Between a coil and the side of its steel tooth, a servo motor's stator needs thin insulation that takes as little as possible of the copper's room, two per tooth and 480,000 a year. Measured from the tooth's centre line and the shaft axis, the flank lies 5 mm out and runs from 38.1 to 52.5 mm along the tooth, where it meets the yoke at a right angle; at the inner end the shoe's underside runs 3.9 mm from (38.1, 5) to (36.2, 8.4), and the coil's outer side is 11.4 mm from the centre line. The core is 60.2 mm long with a 3 mm insulator base at each end, which follows the same outline in the slot but stops 12.4 mm from the centre line along the yoke, and the winding carries 220 V at about 110 °C.

Only a film is thin enough here, so the liner is 0.25 mm polyester, cut flat on a steel-rule die and folded hot along two lines. A moulded wall would be several times thicker and would cost turns.

The folded channel follows the steel on three sides. The middle covers the 14.4 mm flank. One leg runs 8 mm along the yoke, to 13 mm from the centre line, which is 1.6 mm past the coil. The other is folded by 61° and covers 3.2 mm of the shoe's 3.9 mm, so it does not stick out into the slot's mouth.

The liner is 66 mm long and runs out over both insulator bases, stopping 0.1 mm short of their outer faces. There the last 0.6 mm of the yoke leg has no base behind it, but that begins 1 mm past the coil. So the joint between core and insulator is covered, and the wire has nearly 3 mm of film to cross before it can reach steel at either end.

The part in build123d (millimetres):

```python
"""Slot liner. A film channel on the tooth's flank at y = tooth_half, centred on z = 0."""

from math import radians, sin, tan
from build123d import *

lamination = 0.35
laminations = 172
stack = lamination * laminations
tooth_half, yoke_x, shoe_x, shoe_tip = 5, 52.5, 38.1, (36.2, 8.4)
liner_thick, liner_back, liner_lip = 0.25, 8, 3.2
insulator_base = 3


def slope(angle):
    return tan(radians(angle))


def bend_arc(before, point, after, radius):
    """Start, middle and end of the arc that rounds the corner at point."""
    back, on = ((p - point).normalized() for p in (before, after))
    half = radians(back.get_angle(on)) / 2
    return [point + back * (radius / tan(half)), point + (back + on).normalized() * (radius / sin(half) - radius), point + on * (radius / tan(half))]


def corner_arc(before, corner, after):
    """The arc at a corner (u, v, radius); the point alone if it is sharp."""
    return bend_arc(*(Vector(p[:2]) for p in (before, corner, after)), corner[2]) if len(corner) > 2 else [Vector(corner)]


def outline(points, plane=Plane.XY):
    """A sketch through corners (u, v) or (u, v, radius)."""
    if sum(a[0] * b[1] - b[0] * a[1] for a, b in zip(points, [*points[1:], points[0]])) < 0:
        points = points[::-1]
    arcs = [corner_arc(points[k - 2], points[k - 1], p) for k, p in enumerate(points)]
    edges = [Edge.make_three_point_arc(*arc) for arc in arcs if len(arc) == 3]
    edges += [Edge.make_line(arcs[k - 1][-1], arc[0]) for k, arc in enumerate(arcs) if (arcs[k - 1][-1] - arc[0]).length > 1e-6]
    with BuildSketch(plane) as sketch:
        add(Face(Wire(edges)))
    return sketch.sketch


nose_half = tooth_half + liner_thick
liner_long = stack + 2 * insulator_base - 0.2
shoe_way = (Vector(shoe_tip) - Vector(shoe_x, tooth_half)).normalized()

lip = Vector(shoe_x, tooth_half) + shoe_way * liner_lip
inward = Vector(shoe_way.Y, -shoe_way.X) * liner_thick
knee = shoe_x + liner_thick * slope(shoe_way.get_angle(Vector(-1, 0)) / 2)
section = [(lip.X, lip.Y), (shoe_x, tooth_half, 2 * liner_thick), (yoke_x, tooth_half, 2 * liner_thick), (yoke_x, tooth_half + liner_back),
           (yoke_x - liner_thick, tooth_half + liner_back), (yoke_x - liner_thick, nose_half, liner_thick), (knee, nose_half, liner_thick), ((lip + inward).X, (lip + inward).Y)]
with BuildPart() as liner:
    extrude(outline(section), liner_long / 2, both=True)

result = liner.part
```
